Two of these rings close the ends of a servo motor's rotor, and they are where the balancer takes metal away.
- Each is pressed warm onto a 26.04 mm shaft seat, against the end of a laminated core.
- Magnets round the core reach a diameter of 56 mm. A glass band wound over them needs a firm ledge at least 3.5 mm long beyond the core at each end.
- It must not lead flux from one magnet pole to the next.
- It must allow about 20 g mm of correction by drilling its face.
- Speed up to 6,000 rpm, 120 °C; 3,000 a year.

The plate lies close against the magnets' ends, so it can't be steel. Brass is non-magnetic, heavy enough to make small drillings count, and quick to turn from bar.

The outside is 56 mm, level with the magnets, so the band runs on without a step. A thickness of 5 mm less two 0.5 mm chamfers gives the band a ledge of 4 mm. The chamfers also keep sharp edges away from the glass.

The bore is 26 mm, 0.04 mm tight on the seat, and its chamfer helps the plate start. For balance, a 4 mm hole 3 mm deep takes out 0.32 g; at a 20 mm radius that is 6.4 g mm. Four side by side give about 24 g mm, the drill's point not counted. That point goes 1.2 mm deeper, and still leaves 0.8 mm of plate behind it.

CAD program (build123d, mm):

```python
"""Balance plate. Its face is drilled as each rotor needs; those holes are left out."""

from build123d import *

LEAD_IN = 0.5
CORE_D = 50
CORE_BORE = 26
MAGNET_T = 3
MAGNET_D = CORE_D + 2 * MAGNET_T
BALANCE_T = 5
UP = (Align.CENTER, Align.CENTER, Align.MIN)


def make_ring(outside, bore, length):
    with BuildPart() as ring:
        Cylinder(outside / 2, length, align=UP)
        Hole(bore / 2)
    return ring.part


with BuildPart() as plate:
    add(make_ring(MAGNET_D, CORE_BORE, BALANCE_T))
    chamfer(plate.edges().filter_by(GeomType.CIRCLE), LEAD_IN)

result = plate.part
```
